- Covers two servo motors and their leads on the side of a robot's turning column against spatter and knocks.
- Datum: the shoulder motor's axis on the casting's side face, where it is machined; x forward, z up, h outward. The rest of that face is left as cast, at h 2.
- Shoulder motor: 130 square up to h 145, then 78 round up to h 175.
- Upright motor: x −215 to −85, z −140 to 65, h 3 to 133. It stands on a deck of the casting that juts out below z −140.
- Plugs: the upright motor's stands on its outer side, about x −150, z −36, and reaches h 193. The shoulder motor's hangs below it, about x 0, h 74, and reaches down to z −125.
- A 2 mm sheet guard on the casting's machined face closes the hood's back behind the upright motor.
- A cheek of the casting rises to h 40 low in front, from about x −6 to 97 at its foot.
- Fixings: four M5 nuts behind the hood's side walls, three on brackets and the last on a tab of the guard, at (x, z, h) = (106, −1, 19), (80, −85, 30), (−1, 95, 19) and (−174, 117, 19).
- It comes off for motor service.
- Quantity: 300 a year.

This is a deep, light shell with no load but knocks. At 300 a year, vacuum forming suits it: one mould, and ABS sheet that gives when hit instead of keeping a dent. The shell has three times the area of its opening, about 265,000 mm² against 87,000, so the sheet thins to a third on average. 3 mm sheet would leave only 1 mm. 8 mm sheet leaves about 2.6 mm, near the 3 mm drawn.

The walls lean in by 3° so that the shell leaves its mould, and the corners are rounded from 14 to 45 mm at the rim so that the sheet doesn't thin too much there. Near the top the walls slope in, since only the narrow rear of the shoulder motor and the upright motor's plug reach that far. The inside is 199 mm high from the casting's machined face, 24 mm more than the shoulder motor, which leaves room for leads, and 6 mm more than the plug.

After forming, the underside is cut open to pass over the deck, and the lower front edge is trimmed on a slant to follow the cheek. The rim is trimmed at h 5, 3 mm short of the cast face and the guard. At h 3 it would stop only 1 mm short of them, and a cast face can be out by more than that and push the hood off its nuts. Four 6 mm holes give the M5 screws some play.

CAD program (CadQuery, mm):

```python
"""Turret hood. The brief's datum lies at (150, 48, 525) here; x is forward, z up, and h runs along +y."""

import math
import cadquery as cq

DECK_Z = 385
UPRIGHT_Y = 48
HOOD_T, HOOD_DRAFT, HOOD_Y, HOOD_KNEE, HOOD_TOP, HOOD_DIMPLE = 3, 3, 51, 213, 250, 18


def contour(corners, inset=0.0):
    """Start, middle and end of each rounded corner (u, v, radius) of a clockwise outline, moved inward by inset."""
    p = [cq.Vector(u, v) for u, v, _ in corners]
    arcs = []
    for k, (_, _, r) in enumerate(corners):
        a, b = (p[k] - p[k - 1]).normalized(), (p[(k + 1) % len(p)] - p[k]).normalized()
        turn = math.atan2(a.cross(b).z, a.dot(b))
        tip = p[k] + cq.Vector(a.y + b.y, -a.x - b.x) * (inset / (1 + a.dot(b)))
        r += math.copysign(1, turn) * inset
        leg = r * math.tan(abs(turn) / 2)
        arcs.append((tip - a * leg, tip + (b - a).normalized() * (r / math.cos(turn / 2) - r), tip + b * leg))
    return arcs


def outline(corners, h=0.0, inset=0.0):
    arcs = contour(corners, inset)
    start, middle, end = arcs[0]
    wire = cq.Workplane("XZ", origin=(0, h, 0)).moveTo(start.x, start.y).threePointArc(middle, end)
    for start, middle, end in arcs[1:]:
        wire = wire.lineTo(start.x, start.y).threePointArc(middle, end)
    return wire.close().val()


TURRET_HOOD = [(260, 580, 28), (260, 484, 45), (188, 356, 34), (-38, 356, 34), (-82, 402, 34), (-82, 608, 30), (-46, 646, 26), (44, 646, 22), (76, 624, 14), (214, 624, 26)]
TURRET_HOOD_END = [(166, 552, 14), (166, 470, 30), (146, 392, 20), (-22, 392, 20), (-44, 415, 20), (-44, 552, 20), (-28, 569, 14), (40, 569, 20), (66, 565, 20), (152, 565, 14)]
HOOD_SLOPE = math.tan(math.radians(HOOD_DRAFT))
BRACKET_T = 2
BRACKET_BACK = 15
BRACKET_UP = 15


def bracket_places(corners, y, spots):
    """Where the brackets stand inside a hood's rim: on edge k, a share of the way along it, rise above the face; their +y points out of the hood."""
    rim = [cq.Vector(u, 0, v) for u, v, _ in corners]
    up = cq.Vector(0, 1, 0)
    places = []
    for k, share, rise in spots:
        a, b = rim[k], rim[(k + 1) % len(rim)]
        out = (b - a).normalized().cross(up)
        origin = a + (b - a) * share - out * (HOOD_T + BRACKET_BACK + rise * HOOD_SLOPE) + up * (y + rise)
        places.append(cq.Plane(origin, out.cross(up), up).location)
    return places


BRACKET_BEND = BRACKET_BACK - 2 * BRACKET_T - 0.06
BRACKET_FACE = cq.Location((0, BRACKET_BEND, 2 * BRACKET_T), (1, 0, 0), 90 + HOOD_DRAFT) * cq.Location((0, BRACKET_UP, -2 * BRACKET_T), (1, 0, 0), 180)
TURRET_BRACKETS = bracket_places(TURRET_HOOD, UPRIGHT_Y, [(0, 0.58, 0), (1, 0.36, 11), (8, 0.53, 0)])
GUARD_TAB, = bracket_places(TURRET_HOOD, UPRIGHT_Y, [(6, 0.25, 0)])  # the hood's top screw goes into a tab of the guard


def turret_hood_form(wall=0, past=0):
    """The hood's outside, or with wall its inside, which runs past the rim."""
    knee = HOOD_KNEE - wall / 2
    form = cq.Solid.makeLoft(
        [
            outline(TURRET_HOOD, HOOD_Y - past, wall - past * HOOD_SLOPE),
            outline(TURRET_HOOD, knee, wall + (knee - HOOD_Y) * HOOD_SLOPE),
            outline(TURRET_HOOD_END, HOOD_TOP - wall, wall / 4),
        ],
        True,
    )
    return (
        cq.Workplane(obj=form)
        .edges()
        .filter(lambda e: e.startPoint().y > HOOD_KNEE - 5 and abs(e.startPoint().y - e.endPoint().y) < 1e-3)
        .fillet(12 - wall)
    )


hood = turret_hood_form().cut(turret_hood_form(HOOD_T, 1))

# trims the rim, 3 mm clear of the cast face and the guard
hood = hood.cut(cq.Workplane("XY", origin=(-90, UPRIGHT_Y, 350)).box(360, 5, 300, centered=False))

# clears the upright motor and its deck
hood = hood.cut(
    cq.Workplane("XY", origin=(-12, 110, DECK_Z + 18))
    .rect(176, 160)
    .extrude(-52)
    .edges("|Z")
    .fillet(11)
)

hood = hood.cut(
    cq.Workplane("YZ", origin=(138, 0, 0))
    .polyline([(20, 520), (42, 520), (102, 335), (20, 335)])
    .close()
    .extrude(124)
    .edges("|X")
    .fillet(10.5)
)

hood = hood.cut(cq.Workplane("XZ", origin=(63, HOOD_TOP - 0.5, 492)).circle(HOOD_DIMPLE / 2).extrude(-1.5))

for place in [*TURRET_BRACKETS, GUARD_TAB]:
    face = cq.Plane(place * BRACKET_FACE * cq.Location((0, 0, HOOD_T)))
    hood = hood.cut(cq.Workplane(face).workplane(offset=1).circle(6 / 2).extrude(-(1 + HOOD_T + 0.5)))

result = hood
```
